The base holds a small assembly robot's shoulder drive above a table and houses its wiring. Datum: shoulder axis at table level, x forward, z up.

- Drive, lowered in from above onto z = 160: flange Ø107, spigot Ø84, six M4 on Ø97.4 from 0°, a 3 mm pin at 30°. Its 60 mm square motor hangs to z = 73.5.
- Table: M8 at y ±60, x 30 and −90 or −105; 6 mm pins at (15, 62) and (−120, 62).
- Connector plate on the rear face, x = −131: M4 at y ±41, z 17, 83, 148. Hands work through there.
- On top: M32 × 1.5 conduit fitting at (−106, 0), M8 stop bolts on radius 69 at ±149°.
- Board plate inside a side wall: M4 at x −59 and −114, z 19 and 142.
- Under the roof, z = 150: M4 earth screws at (−60, ±16), and two M3 for the harness's tie bracket, 10 mm apart, 31 mm from the conduit's axis at 10°. On top: M4 user fixings at (−95, ±37).
- A 3 mm plate closes the underside, clear of the table: M3 at x −22 and −72, y ±47.5.

Loads: 56 N m about the axis, 40 N m tilting. Foot within 160 × 200 mm. Dry hall; 4,000 a year.

The loads are small for a box this size; the drive must sit stiffly and the wiring needs room. Side walls of 9 mm and a 10 mm roof do that. They are too thick for pressure die casting, so it is a gravity die casting in A356, heat treated, with 1° of draft inside. At 4,000 a year the die pays.

The column is 102 mm wide: a 17 mm spot face at y = 60 starts at 51.5, half a millimetre clear of it. Under those faces the foot is 9 mm thick.

The front flange screw lies at x = 48.7, outside the column's front at 46. So the column swells to a round collar of 110 mm below the top, which leaves 4.3 mm of metal outside the thread.

The rear window is 70 × 132 mm and stays between the plate's two rows of screws. Hands and leads meet its edges, inside and out, the column's two upright rear edges and the upper edge all round the foot; left sharp, these would cut them. The window's edges are broken by 0.5 mm, also where the conduit's thread cuts into the rear wall above it. That is done by hand once the thread is in, for no core would draw out of the break inside. The column's edges are cast with a radius of 1 mm, which leaves 100 mm flat for the connector plate. The foot's edge is cast with a bevel of 0.5 mm at the sides, which grows to 1.6 mm in front, where the foot's top rises. A recess 4 mm deep takes the bottom plate. Top, foot, bore, threads and screw and pin holes are machined, and the window's edges broken by hand; the rest stays as cast and painted, but for a 12 mm circle round each earth screw under the roof. That is masked, for the cable lug must lie on bare metal.

The part in CadQuery (millimetres):

```python
"""Base."""

import math
import cadquery as cq

UP, DOWN = (0, 0, 1), (0, 0, -1)
PITCH = {3: 0.5, 4: 0.7, 8: 1.25}
CLEARANCE = {3: 3.4, 4: 4.5, 8: 9}
DRILL_POINT = 140
LEAD_IN, EDGE_BREAK, MOUTH_BREAK = 0.4, 0.5, 0.3
STOCK = 1.2
CORE_DRAFT = 1


class Holes:
    """A pattern of like holes: their mouths, and the way into the metal."""

    def __init__(self, name, spots, way, d, depth, blind=False, tap=0, thread=0, countersink=0, reamed=False):
        self.name, self.spots, self.way = name, spots, way
        self.d, self.depth, self.blind = d, depth, blind
        self.tap, self.thread = tap, thread
        self.countersink, self.reamed = countersink, reamed


def ring(radius, angles, z, centre=(0, 0)):
    return [(centre[0] + radius * math.cos(math.radians(a)), centre[1] + radius * math.sin(math.radians(a)), z) for a in angles]


def evenly(count, start=0):
    return [start + 360 * k / count for k in range(count)]


def both_sides(spots, z):
    return [(x, side * y, z) for x, y in spots for side in (1, -1)]


def level(spots, z):
    return [(x, y, z) for x, y, *_ in spots]


def lean(height, degrees):
    return height * math.tan(math.radians(degrees))


def bearing(start, end):
    return math.degrees(math.atan2(end[1] - start[1], end[0] - start[0]))


def tapped(name, size, spots, way, grip):
    """Blind threads for screws that go in by grip."""
    thread = round(grip + 1.5 * PITCH[size] + 0.2, 1)
    return Holes(name, spots, way, round(size - PITCH[size] + 0.04, 1), round(thread + 1.5 * PITCH[size] + 0.2, 1), True, size, thread)


def tapped_through(name, size, spots, way, depth):
    return Holes(name, spots, way, round(size - PITCH[size] + 0.04, 1), depth, False, size, depth)


def clear(name, size, spots, way, depth, **more):
    return Holes(name, spots, way, CLEARANCE[size], depth, **more)


def deburred(holes):
    """The same holes with their mouths broken, for a hand can meet them."""
    holes.countersink = max(holes.d, holes.tap) + 2 * MOUTH_BREAK
    return holes


BASE_HALF, BASE_BACK, BASE_TOP, COLUMN_BACK, SWELL_R, SWELL = 51, -131, 160, 5, 55, (126, 150)
BASE_WALL, BASE_FRONT_WALL, BASE_REAR_WALL, BASE_ROOF = 9, 4.3, 8.5, 10
FOOT_HALF, FOOT_FRONT, FOOT_T, FOOT_R = 70, 46, 10, 8
FOOT_HOLES = clear("table bolts M8 on 120 x 120 and 135 x 120", 8, both_sides([(30, 60), (-90, 60), (-105, 60)], 0), UP, FOOT_T + 0.5)
FOOT_SPOTS = Holes("spot faces for ISO 7089 washers", level(FOOT_HOLES.spots, FOOT_T + 1), DOWN, 17, 2)
FOOT_DOWELS = Holes("locating pins ISO 8734", [(15, 62, 0), (-120, 62, 0)], UP, 6, FOOT_T + 0.5, reamed=True)  # they set an exchanged robot where the old one stood
FOOT_MOUTHS = [deburred(Holes("upper mouths", level(holes.spots, z), DOWN, holes.d, 1)) for holes, z in (
    (FOOT_HOLES, FOOT_SPOTS.spots[0][2] - FOOT_SPOTS.depth), (FOOT_DOWELS, FOOT_T + lean(FOOT_HALF - FOOT_DOWELS.spots[0][1], CORE_DRAFT)))]
WINDOW_HALF, WINDOW_Z = 35, (12, 144)
J1_BORE = 84
J1_FLANGE_CIRCLE = 97.4
CONDUIT_X = -106
CONDUIT_THREAD = 32
CONDUIT_PITCH = 1.5
STOP_RADIUS = 69
BOTTOM_RECESS = 4
BOTTOM_INSET = 3.5
BOTTOM_PLAY = 0.8
BOTTOM_EARS = [(-22, 47.5), (-72, 47.5)]
J1_BORE_DEPTH, CONDUIT_CORE, CONDUIT_TAPPED = BASE_ROOF + 0.5, CONDUIT_THREAD - CONDUIT_PITCH, BASE_TOP - WINDOW_Z[1] + 1
J1_FLANGE_TAPS = tapped("J1 flange", 4, ring(J1_FLANGE_CIRCLE / 2, evenly(6), BASE_TOP), DOWN, 8.2)
J1_DOWEL = Holes("dowel", ring(J1_FLANGE_CIRCLE / 2, [30], BASE_TOP), DOWN, 3, 6, True, reamed=True)
J1_STOP_TAPS = tapped_through("J1 stops", 8, ring(STOP_RADIUS, (149, -149), BASE_TOP), DOWN, BASE_ROOF + 2)
BASE_USER_TAPS = deburred(tapped("user fixings", 4, both_sides([(-95, 37)], BASE_TOP), DOWN, 6))
BOTTOM_TAPS = tapped("bottom plate", 3, both_sides(BOTTOM_EARS, BOTTOM_RECESS), UP, 5)
BASE_EARTH_TAPS = tapped("earth", 4, both_sides([(-60, 16)], BASE_TOP - BASE_ROOF), UP, 5.9)
TIE_WAY = 10
TIE_SCREWS = (31, 5)


def tie_screws(centre, way, z):
    reach, half = TIE_SCREWS
    return ring(half, (way + 90, way - 90), z, ring(reach, [way], z, centre)[0])


BASE_TIE_TAPS = tapped("tie bracket", 3, tie_screws((CONDUIT_X, 0), TIE_WAY, BASE_TOP - BASE_ROOF), UP, 6)
PANEL_SCREWS = [(side * 41, z) for z in (17, 83, 148) for side in (1, -1)]
PANEL_TAPS = tapped("connector plate", 4, [(BASE_BACK, y, z) for y, z in PANEL_SCREWS], (1, 0, 0), 5)
BOARD_WALL = cq.Plane(origin=(0, BASE_WALL - BASE_HALF, 0), xDir=(-1, 0, 0), normal=(0, 1, -lean(1, CORE_DRAFT)))
BOARD_PLATE_SCREWS = [(u, v) for u in (59, 114) for v in (19, 142)]
BOARD_PLATE_T = 4
BOARD_PLATE_MARGIN = 4
BOARD_STOP, BOARD_STOP_R, BOARD_STOP_PLAY, BOARD_GUIDE = (72, 110), 4, 0.3, 14  # a ledge above the board plate, and a guide in front of it
SIDE_HOLES = [clear("board plate", 4, [BOARD_WALL.toWorldCoords((u, v, -BASE_WALL - lean(v, CORE_DRAFT))).toTuple()], BOARD_WALL.zDir.toTuple(), BASE_WALL + 3, countersink=10) for u, v in BOARD_PLATE_SCREWS]
DRAFT = 1


def turned(profile):
    """The solid of an (r, z) outline about Z."""
    return cq.Workplane("XZ").polyline(profile).close().revolve(360, (0, 0, 0), (0, 1, 0))


def drill(body, *patterns):
    """Cuts patterns of holes into the body."""
    for holes in patterns:
        r, over = (holes.tap or holes.d) / 2, 0 if holes.blind else 0.3
        outline = [(0, -0.3), (r, -0.3)]
        if holes.countersink:
            outline = [(0, -0.3), (holes.countersink / 2 + 0.3, -0.3), (r, holes.countersink / 2 - r)]
        if holes.blind and holes.tap:
            outline += [(r, holes.thread), (holes.d / 2, holes.thread)]
            r = holes.d / 2
        outline += [(r, holes.depth + over), (0, holes.depth + over + holes.blind * lean(r, 90 - DRILL_POINT / 2))]
        tool = turned(outline).val()
        body = body.cut(cq.Compound.makeCompound([tool.moved(cq.Plane(origin=spot, normal=holes.way).location) for spot in holes.spots]))
    return body


def post(spot, radius, root, tip, draft=CORE_DRAFT):
    """A cast boss of that radius at its tip, which grows toward its root."""
    way = UP if tip > root else DOWN
    return cq.Solid.makeCone(radius + lean(abs(tip - root), draft), radius, abs(tip - root), cq.Vector(spot[0], spot[1], root), cq.Vector(*way))


def skin(*sections):
    """A drafted solid through (outline, z) sections."""
    return cq.Solid.makeLoft([outline.moved(cq.Location((0, 0, z))) for outline, z in sections], True)


def prism(outline, z0, z1):
    """An upright solid of an outline."""
    return cq.Workplane(obj=cq.Solid.extrudeLinear(outline.moved(cq.Location((0, 0, z0))), [], cq.Vector(0, 0, z1 - z0)))


def oblong(x0, x1, half, radius):
    outline = cq.Workplane(origin=((x0 + x1) / 2, 0, 0)).rect(x1 - x0, 2 * half).val()
    return outline.fillet2D(radius, outline.Vertices())


def bar(start, end, width):
    middle = ((start[0] + end[0]) / 2, (start[1] + end[1]) / 2, 0)
    return cq.Workplane(origin=middle).slot2D(math.dist(start[:2], end[:2]) + width, width, bearing(start, end)).val()


def web(start, end, width, root, tip, draft=2):
    """A cast rib of that width at its tip."""
    return skin((bar(start, end, width + 2 * lean(abs(tip - root), draft)), root), (bar(start, end, width), tip))


def bore(d, mouth, depth, lead_in=LEAD_IN):
    """A machined seat with its lead-in; a negative depth goes down."""
    way = math.copysign(lead_in, depth)
    return turned([(0, mouth), (d / 2 + lead_in, mouth), (d / 2, mouth + way), (d / 2, mouth + depth), (0, mouth + depth)])


def column(centre, half, back, corner):
    """Plan of the base: round in front, square behind."""
    outline = (
        cq.Workplane()
        .moveTo(centre, half)
        .lineTo(back, half)
        .lineTo(back, -half)
        .lineTo(centre, -half)
        .threePointArc((centre + half, 0), (centre, half))
        .close()
        .val()
    )
    return outline.fillet2D(corner, [v for v in outline.Vertices() if v.X < back + 0.1])


def bottom_room(grow, z0, z1):
    half = BASE_HALF - BOTTOM_INSET + grow
    room = prism(column(-COLUMN_BACK, half, BASE_BACK + BOTTOM_INSET - grow, 5), z0, z1)
    for x, y in BOTTOM_EARS:
        room = room.union(prism(bar((x, -y), (x, y), 14 + 2 * grow), z0, z1))
    return room


def base_skin():
    """The outside as cast: the foot, and the column, which swells into a round collar under the shoulder flange."""
    foot = (
        cq.Workplane("YZ", origin=(BASE_BACK, 0, 0))
        .polyline([(-FOOT_HALF, -STOCK), (FOOT_HALF, -STOCK), (FOOT_HALF, FOOT_T), (0, FOOT_T + lean(FOOT_HALF, DRAFT)), (-FOOT_HALF, FOOT_T)])
        .close()
        .extrude(FOOT_FRONT - BASE_BACK + 5)
    )
    bevel = 2  # it begins an edge break below the foot's upper edge, and ends above the ridge in the middle
    plate = (
        cq.Workplane(origin=(0, 0, -STOCK))
        .polyline([(BASE_BACK, -FOOT_HALF), (FOOT_FRONT, -FOOT_HALF), (FOOT_FRONT + lean(FOOT_HALF, DRAFT), 0), (FOOT_FRONT, FOOT_HALF), (BASE_BACK, FOOT_HALF)])
        .close()
        .extrude(STOCK + FOOT_T - EDGE_BREAK + bevel)
        .edges("|Z and (not >X)")
        .fillet(FOOT_R)
        .faces(">Z")
        .edges()
        .chamfer(bevel)
    )
    upright = prism(column(-COLUMN_BACK, BASE_HALF, BASE_BACK, 2 * EDGE_BREAK), 0, BASE_TOP + STOCK)  # its upright rear edges are rounded, for a hand can meet them
    collar = (
        cq.Workplane("XZ")
        .moveTo(BASE_HALF - COLUMN_BACK - 0.5, SWELL[0])
        .spline([(SWELL_R, SWELL[1])], tangents=[(0, 1), (0, 1)], includeCurrent=True)
        .lineTo(SWELL_R, BASE_TOP + STOCK)
        .lineTo(0, BASE_TOP + STOCK)
        .lineTo(0, SWELL[0])
        .close()
        .revolve(360, (0, 0, 0), (0, 1, 0))
    )
    return foot.intersect(plate).union(upright).union(collar)


def base_rooms():
    """What the three cores form: the inside from below, the two holes from above, the window from behind."""
    roof = BASE_TOP - BASE_ROOF

    def plan(z):
        return column(BASE_WALL - BASE_FRONT_WALL - COLUMN_BACK, BASE_HALF - BASE_WALL - lean(z, CORE_DRAFT), BASE_BACK + BASE_REAR_WALL + lean(z, CORE_DRAFT), 2)

    front, top = BOARD_PLATE_SCREWS[0][0] - BOARD_PLATE_MARGIN, BOARD_PLATE_SCREWS[-1][1] + BOARD_PLATE_MARGIN
    ledge = [BOARD_WALL.toWorldCoords((u, top + BOARD_STOP_PLAY, 0)).toTuple() for u in BOARD_STOP]
    guide = BOARD_WALL.toWorldCoords((front - BOARD_STOP_PLAY - BOARD_STOP_R, top - BOARD_GUIDE, BOARD_PLATE_T / 2)).toTuple()
    inside = (
        cq.Workplane(obj=skin((plan(-2), -2), (plan(roof), roof)))
        .faces(">Z")
        .edges()
        .fillet(1.8)
        .union(bottom_room(BOTTOM_PLAY, -2, BOTTOM_RECESS))
        .cut(cq.Workplane(obj=web(*ledge, 2 * BOARD_STOP_R, roof + 1, ledge[0][2])))
        .cut(cq.Workplane(obj=post(guide, BOARD_STOP_R, roof + 1, guide[2])))
    )

    r = J1_BORE / 2 - STOCK
    shoulder = turned([(0, 134), (r - 4, 134), (r - 0.8, 142), (r - 0.1, roof), (r + 0.2, BASE_TOP + 2), (0, BASE_TOP + 2)])
    conduit = cq.Workplane(obj=post((CONDUIT_X, 0), CONDUIT_CORE / 2 - STOCK, BASE_TOP + 2, roof - 2, 3))

    window = skin((oblong(WINDOW_Z[0] - 0.4, WINDOW_Z[1] + 0.4, WINDOW_HALF + 0.4, 5), -2), (oblong(*WINDOW_Z, WINDOW_HALF, 5), BASE_REAR_WALL + 3.5))
    behind = cq.Workplane(obj=window.moved(cq.Plane(origin=(BASE_BACK, 0, 0), xDir=UP, normal=(1, 0, 0)).location))
    return inside, shoulder, conduit, behind


def cast_base():
    body = base_skin()
    for room in base_rooms():
        body = body.cut(room)
    return body


def window_breaks():
    """What breaks the window's edges: outside, inside, and where the conduit's thread cuts into the wall above it."""
    slope = lean(1, CORE_DRAFT)
    outside = cq.Plane(origin=(BASE_BACK, 0, 0), xDir=UP, normal=(1, 0, 0))
    inside = cq.Plane(origin=(BASE_BACK + BASE_REAR_WALL, 0, 0), xDir=(slope, 0, 1), normal=(-1, 0, slope))

    def mouth(grow, z):
        return oblong(WINDOW_Z[0] - grow, WINDOW_Z[1] + grow, WINDOW_HALF + grow, 5 + grow), z

    sizes = ((outside, EDGE_BREAK + 0.35), (inside, EDGE_BREAK + 0.1))  # with what the window's draft adds at each face
    return [*[skin(mouth(size + 1, -1), mouth(0, size)).moved(face.location) for face, size in sizes],
            post((CONDUIT_X, 0), CONDUIT_THREAD / 2 - 0.4, WINDOW_Z[1] - 1, WINDOW_Z[1] + 1, 45)]


part = cast_base().intersect(cq.Workplane().box(400, 400, BASE_TOP, centered=(True, True, False)))
for face in ("<Z", ">Z"):
    part = part.newObject(part.faces(face).val().outerWire().Edges()).chamfer(EDGE_BREAK)
part = part.cut(bore(J1_BORE, BASE_TOP, -J1_BORE_DEPTH))
part = part.cut(cq.Workplane(origin=(CONDUIT_X, 0, BASE_TOP - CONDUIT_TAPPED)).circle(CONDUIT_THREAD / 2).extrude(CONDUIT_TAPPED))
for edge_break in window_breaks():
    part = part.cut(cq.Workplane(obj=edge_break))
part = part.cut(cq.Workplane().pushPoints(FOOT_SPOTS.spots).cylinder(2 * FOOT_SPOTS.depth, FOOT_SPOTS.d / 2))
part = drill(part, FOOT_HOLES, FOOT_DOWELS, *FOOT_MOUTHS, J1_FLANGE_TAPS, J1_DOWEL, J1_STOP_TAPS, BASE_USER_TAPS, BASE_EARTH_TAPS, BASE_TIE_TAPS, BOTTOM_TAPS, PANEL_TAPS, *SIDE_HOLES)

result = part
```
